The thin sapphire dial of a wristwatch is screwed down at two points and needs two more to rest on, so that it doesn't rock when hands are pressed on. Each rest stands in a 0.8 mm hole in the nickel silver main plate, and the dial's underside lies 3.0 mm above the plate's face. One of the two holes opens over the mainspring barrel, where the plate is only 0.7 mm thick and the barrel turns 0.18 mm below it. The load is a light push at fitting. With two in each watch, that makes 40 a year, and they can partly be seen through the dial.

This is a stepped pin with nothing to fasten on top, since the dial only rests on it. The height above the shoulder is 3.0, and that is the one length that sets the dial: the pin is driven home on its shoulder, so the dial's level needs no setting at assembly.

The spigot is 0.81 across for a 0.01 press in the 0.8 hole, and 0.7 long. That length matters too: it ends flush with the plate's underside over the barrel, and a spigot more than 0.18 longer would rub on the barrel. The body is 1.2 across, which leaves a shoulder about 0.2 wide to seat on the plate. I turn it from nickel silver and nickel-plate it, to match the plate it is seen against.

CAD program (CadQuery, mm):

```python
"""Dial support. z is measured from the back of the watch: the plate's face lies at 8.1, the dial's underside at 11.1."""

import cadquery as cq

TIGHT = 0.01
Z_DECK = 8.1
Z_DIAL = 11.1
FOOT_D = 0.8

result = (
    cq.Workplane("XY", origin=(0, 0, Z_DECK - 0.7))
    .circle((FOOT_D + TIGHT) / 2)
    .extrude(0.7)
    .faces(">Z")
    .workplane()
    .circle(1.2 / 2)
    .extrude(Z_DIAL - Z_DECK)
)
```
